- Floor of a bench-top chiller. The inside stands on it, and it hangs from the housing when the unit is lifted.
- Datum: x from the middle, y from the rear, z from the bench. Underside at z 4, on rubber feet.
- Housing: M3 at z 14, on faces x ±81.5 (y 45, 143, 246) and y 1.9 (x ±26). Front panel, screwed from inside: face y 288, x ±26, z 14.
- M3 from above: pump (24, 64), (68, 64), (68, 20), (16, 44); mains hood (-9.5, 17), (-9.5, 35).
- M3 from below: power supply (±55, 238/272), held at z 12; duct (-58/-18/22, 78/218); port panel (-66, 19), (-43, 19).
- M4 earth: stud (-30, 22); side screw y 23, z 14 on the -x face.
- About 6 l/s of air enters below the supply. Leaks near (-12, 58) must drain. IP20.
- Lifting: 330 N over eight housing screws, 41 N each.
- 3,000 a year.

The base has to carry the whole inside, let air in and let leaks out. I make it from 1.5 mm 5052 aluminium, laser cut and folded with 1.5 mm inside radii.

All four sides have flanges, which reach z 20.5. That stiffens the floor and gives the housing screws a face. Side and end flanges stop short of each other, so no corner needs welding.

An M3 thread gets only three turns in 1.5 mm. The holes for the housing, pump and hood are therefore 4.2 mm, for clinch nuts. At 41 N each, the bearing stress is 41 / (4.2 x 1.5) = 6.5 MPa. The supply's holes are 5.4 mm, for spacers that lift it off the floor. The duct and port panel get plain 4 mm holes, because their screws come from below.

Five slots of 20 x 3 mm drain the wet side. Under the supply, fifty slots of 23 x 2 mm open 2,250 mm2, so 6 l/s enters at 2.7 m/s. Both widths are far below the 12.5 mm probe of IP20.

CAD program (FreeCAD, mm):

```python
"""Base."""

import FreeCAD as App
import Part
from FreeCAD import Vector

X, Y, Z = Vector(1, 0, 0), Vector(0, 1, 0), Vector(0, 0, 1)
SIDES = (-1, 1)
WALL = 3
BASE_Z = 4
FOOT_X = 84.5
FOOT_SCREW_Z, FOOT_SCREW_YS, REAR_SCREW_X, PIN_Y = 14, (45, 143, 246), 26, 23
CORE = Vector(-20, 148, 161)
SHEET, CLINCH_D, WIDE_CLINCH_D, CLEAR_D = 1.5, 4.2, 5.4, 3.6
DECK = BASE_Z + SHEET
BASE_X, BASE_REAR, BASE_FRONT, BASE_TAB, KICK_SCREW_X = FOOT_X - WALL, 1.9, 288, 34, 26
DUCT_FEET = [(x, CORE.y + s * 70) for x in (-58, -18, 22) for s in SIDES]
EARTH = Vector(-30, 22, DECK + SHEET)
PANEL_FEET = [(-66, 19), (-43, 19)]
HOOD_SCREWS = [(-9.5, 17), (-9.5, 35)]
PSU_LIFT = 8
PSU = Vector(0, 255, BASE_Z + PSU_LIFT)
PSU_SCREWS = [(s * 55, t * 17) for s in SIDES for t in SIDES]
PUMP, PUMP_SCREWS = Vector(46, 42, DECK), [(-22, 22), (22, 22), (22, -22), (-30, 2)]


def rounded(low, high, way, radius):
    """A box between two corners, with its bottom edges along way rounded."""
    size = high - low
    box = Part.makeBox(size.x, size.y, size.z, low)
    edges = [
        e for e in box.Edges
        if abs(e.CenterOfMass.z - low.z) < 0.01
        and abs((e.Vertexes[1].Point - e.Vertexes[0].Point).dot(way)) > 0.01
    ]
    return box.makeFillet(radius, edges)


def bent(low, high, way):
    """Sheet along way with both sides bent up, with an inside bend radius of one thickness."""
    side = (Vector(1, 1, 0) - way) * SHEET
    outer = rounded(low, high, way, 2 * SHEET)
    inner = rounded(low + side + Z * SHEET, high - side, way, SHEET)
    return outer.cut(inner)


def through(at, way, d):
    return Part.makeCylinder(d / 2, 4 * SHEET, Vector(at) - way * (2 * SHEET), way)


def slot(x, y, length, width):
    """A slot through the deck, long in y."""
    r = width / 2
    h = length / 2 - r
    a, b = Vector(x + r, y - h, BASE_Z), Vector(x + r, y + h, BASE_Z)
    c, d = Vector(x - r, y + h, BASE_Z), Vector(x - r, y - h, BASE_Z)
    outline = Part.Wire([
        Part.LineSegment(a, b).toShape(),
        Part.Arc(b, Vector(x, y + h + r, BASE_Z), c).toShape(),
        Part.LineSegment(c, d).toShape(),
        Part.Arc(d, Vector(x, y - h - r, BASE_Z), a).toShape(),
    ])
    return Part.Face(outline).extrude(Z * SHEET)


RIM_SCREWS = [
    *[(Vector(s * BASE_X, y, FOOT_SCREW_Z), X * s) for s in SIDES for y in FOOT_SCREW_YS],
    *[(Vector(s * REAR_SCREW_X, BASE_REAR, FOOT_SCREW_Z), Y * -1) for s in SIDES],
]
DECK_SCREWS = [*[(PUMP.x + x, PUMP.y + y) for x, y in PUMP_SCREWS], *HOOD_SCREWS]

top = FOOT_SCREW_Z + 6.5
base = bent(Vector(-BASE_X, BASE_REAR + 5, BASE_Z), Vector(BASE_X, BASE_FRONT - 4, top), Y)
base = base.fuse(bent(Vector(-BASE_TAB, BASE_REAR, BASE_Z), Vector(BASE_TAB, BASE_FRONT, top), X))
base = base.removeSplitter()

holes = [through(at, way, CLINCH_D) for at, way in RIM_SCREWS]
holes.append(through(Vector(-BASE_X, PIN_Y, FOOT_SCREW_Z), X, WIDE_CLINCH_D))
holes += [through(Vector(s * KICK_SCREW_X, BASE_FRONT, FOOT_SCREW_Z), Y, CLEAR_D) for s in SIDES]
holes += [through(Vector(x, y, DECK), Z, CLINCH_D) for x, y in DECK_SCREWS]
holes.append(through(EARTH - Z * SHEET, Z, 4))
holes += [through(Vector(x, PSU.y + y, DECK), Z, WIDE_CLINCH_D) for x, y in PSU_SCREWS]
holes += [through(Vector(x, y, DECK), Z, 4) for x, y in PANEL_FEET + DUCT_FEET]
# drains under the water bay
holes += [slot(-12 + 9 * i, 58, 20, 3) for i in range(-2, 3)]
# room air comes in under the supply
holes += [slot(4 * i, PSU.y + s * 13, 23, 2) for i in range(-12, 13) for s in SIDES]

result = base.cut(holes)
Part.show(result)
```
